- The part holds a drone's arm tube down in the cradle of a motor pod.
- Datum: the tube's axis is x, z is up, and x = 0 is the rotor's axis.
- Tube: 30 mm outside, ending at x = -66 and running toward -x.
- Pod base: flat top at z = -0.5, with four M4 threads at x = -75 and -91, y = ±22.5. Its cradle reaches to x = -113.
- Turning motor bell: radius 44 mm, so stay beyond x = -46. Blades sweep above z = 35.
- Worst load: 133 N of thrust upward at x = 0, for seconds.
- Rain must not run into the tube's open end.
- Needed: 1,200 a year.

Thrust lifts the rotor end of the pod, so the far end of this cap bears on the tube. With the reaction at the cradle's two ends, that is 133 x 66 / 47 = 187 N at x = -113. Levered about the front screws, the rear pair takes 187 x 38 / 16 = 444 N, or 222 N a screw, which M4 carries easily.

I mill it from 6061-T6 flat bar in two set-ups: the cradle's side, then the back. The bore is 30 mm, and the ears start at z = 0.5. That leaves 1 mm to the base, so the screws squeeze the tube before the faces can meet.

The ears are 5.5 mm thick and 55 mm across at the screws. The crown is 3.5 mm over the tube, and its edges are rounded to 12 mm. The front ends in a ball over the tube's mouth, against rain from above, and stops at x = -47.5, 3.5 mm from the bell. The ball alone doesn't keep all rain out: the 1 mm gap runs round the front too, level with the base's flat top, and water can run in there to the tube's mouth. So a 2 mm bead of neutral-cure silicone is laid on the base round the mouth before the cap goes on, with its ends against the tube's sides, 4 mm behind the mouth. While it is wet, the screws squeeze it to 1 mm high and 3.1 mm wide, which the front's 3.5 mm wall covers.

CAD program (build123d, mm):

```python
"""Pod cap."""

import math
from build123d import *

M4_CLEAR = 4.5
TUBE_D = 30
SOCKET_R = 18.5
BASE_TOP = -0.5
NECK_L, CRADLE_END = 113, 66
CAP_SCREWS = [(-x, s * 22.5) for x in (75, 91) for s in (1, -1)]
CAP_EAR_Y, CAP_EAR_Z, CAP_ROUND = 27.5, 6, 12
UP = (Align.CENTER, Align.CENTER, Align.MIN)


def sin(degrees):
    return math.sin(math.radians(degrees))


def tan(degrees):
    return math.tan(math.radians(degrees))


def outline(corners):
    """A face through corners (x, y) or (x, y, radius)."""
    spots, runs, edges = [Vector(*c[:2]) for c in corners], [], []
    for k, (corner, here) in enumerate(zip(corners, spots)):
        back, on = (spots[k - 1] - here).normalized(), (spots[(k + 1) % len(spots)] - here).normalized()
        radius, half = (corner[2] if len(corner) > 2 else 0), back.get_angle(on) / 2
        reach = radius / tan(half)
        runs.append((here + back * reach, here + (back + on).normalized() * (radius / sin(half) - radius) if radius else None, here + on * reach))
    for (start, middle, end), following in zip(runs, runs[1:] + runs[:1]):
        if middle is not None:
            edges.append(Edge.make_three_point_arc(start, middle, end))
        if (following[0] - end).length > 1e-4:
            edges.append(Edge.make_line(end, following[0]))
    face = Face(Wire(edges))
    return face if face.normal_at().Z > 0 else -face


def both_y(corners):
    """Corners on the +y side, and their mirror image."""
    return corners + [(c[0], -c[1], *c[2:]) for c in corners[::-1] if c[1]]


def prism(face, low, high, plane=Plane.XY, mode=Mode.ADD):
    extrude(plane.offset(low) * face, amount=high - low, dir=plane.z_dir, mode=mode)


def holes(points, d, low, high, plane=Plane.XY):
    with Locations(plane.offset(low)), Locations(*points):
        Cylinder(d / 2, high - low, align=UP, mode=Mode.SUBTRACT)


NECK = [(-70, CAP_EAR_Y, 4), (-96, CAP_EAR_Y, 4), (-104, SOCKET_R, 6), (-NECK_L, SOCKET_R)]


def drop(centre, r, tail):
    """A circle on the X axis, drawn out to the corners of a tail on its -x side."""
    x, y = tail[0][0] - centre, tail[0][1]
    touch = math.degrees(math.atan2(y, x) - math.acos(r / math.hypot(x, y)))
    return outline(both_y([(centre + r, r * tan(touch / 2), r), *tail]))


def cradle():
    """The tube's seat, closed by a ball end."""
    r = TUBE_D / 2
    revolve(outline([(-NECK_L - 1, 0), (-NECK_L - 1, r), (r - CRADLE_END, r, r), (r - CRADLE_END, 0)]), Axis.X, mode=Mode.SUBTRACT)


def cap_ears():
    return drop(-CRADLE_END, SOCKET_R, NECK)


def cap_back():
    return outline(both_y([(SOCKET_R - CRADLE_END, SOCKET_R, SOCKET_R), (-NECK_L, SOCKET_R)]))


with BuildPart() as cap:
    prism(cap_back(), CAP_EAR_Z, SOCKET_R)
    fillet([e for e in cap.edges().group_by(Axis.Z)[-1] if e.center().X > 1 - NECK_L], CAP_ROUND)
    # A bead of silicone, laid on the base, seals the gap under the front
    prism(cap_ears(), -BASE_TOP, CAP_EAR_Z)
    cradle()
    holes(CAP_SCREWS, M4_CLEAR, 0, CAP_EAR_Z)

result = cap.part
```
